- The part sits on a quarter-turn lock's spindle and holds a sheet-metal door shut.
- Datum: the spindle's axis. The spindle ends in an 8 mm square, 4 mm long, with an M5 thread in its end.
- The tongue is held between the spindle's round shoulder, 12 mm across on the first kind of door below and 14 mm on the second, and an M5 x 8 button-head screw, its head 9.5 mm across.
- It must catch behind a fixed edge that lies 48 mm from the axis on one kind of door and 50 mm on the other.
- On the second kind, a wall stands 63 mm from the axis, just beyond the edge.
- It turns through 90° between open and shut.
- Load: a 250 N pull on the shut door, taken at the fixed edge.
- Dusty indoor sites, with some damp.
- 300 a year, three in each machine.

A 250 N pull at 50 mm bends the tongue by 12.5 N m, and the worst section is at the square hole. There the tongue is 24.8 mm wide, less 8.2 mm for the hole, and 4 mm thick. That gives 12,500 / 44.2 = 283 MPa, too much for S235 but within S355, so I use S355.

The thickness follows the 4 mm square, so the head of the end screw holds the tongue on with hardly any play. The hole has 0.1 mm of clearance on each side.

A plain button head is too small for the load. It is 9.5 mm across and laps the 8.2 mm hole by only 0.65 mm a side. The pull tilts the tongue on the far side of the 12 mm shoulder, 54 mm from the fixed edge and 10.4 mm from the head's grip, so the head must hold 250 x 54 / 10.4 = 1,300 N. On 2.1 mm² that is about 620 MPa, which crushes the hole's edge. So I ask the lock's designer for an end screw with a collar, ISO 7380-2 M5 x 8. Its collar is 11.8 mm across, covers the hole to its corners and brings the pressure down to about 120 MPa. It fits the same thread, and the tongue's shape suits it as it is. Until the lock has that screw, the tongue must not be used.

The tongue reaches 60 mm from the axis. That overlaps the edges by 12 and 10 mm and still swings clear of the wall by almost 3 mm. It tapers to 18 mm at the tip, where the bending is small, and rounded corners keep it from snagging. The flat shape is laser-cut, tumbled to take off the burr and zinc plated, since paint would wear off where it rubs.

CAD program (FreeCAD, mm):

```python
"""Lock tongue."""

import FreeCAD as App
import Part
from FreeCAD import Vector

TONGUE_T = 4

corners = [Vector(-11, -13, 0), Vector(60, -9, 0), Vector(60, 9, 0), Vector(-11, 13, 0)]
tongue = Part.Face(Part.makePolygon(corners + corners[:1])).extrude(Vector(0, 0, TONGUE_T))

# Round the upright edges: 8 at the wide end, 4 at the narrow end
for x, radius in ((-11, 8), (60, 4)):
    edges = [
        e for e in tongue.Edges
        if abs(e.CenterOfMass.x - x) < 0.01 and abs(e.CenterOfMass.z - TONGUE_T / 2) < 0.01
    ]
    tongue = tongue.makeFillet(radius, edges)

tongue = tongue.cut(Part.makeBox(8.2, 8.2, TONGUE_T, Vector(-4.1, -4.1, 0)))

result = tongue
Part.show(result)
```
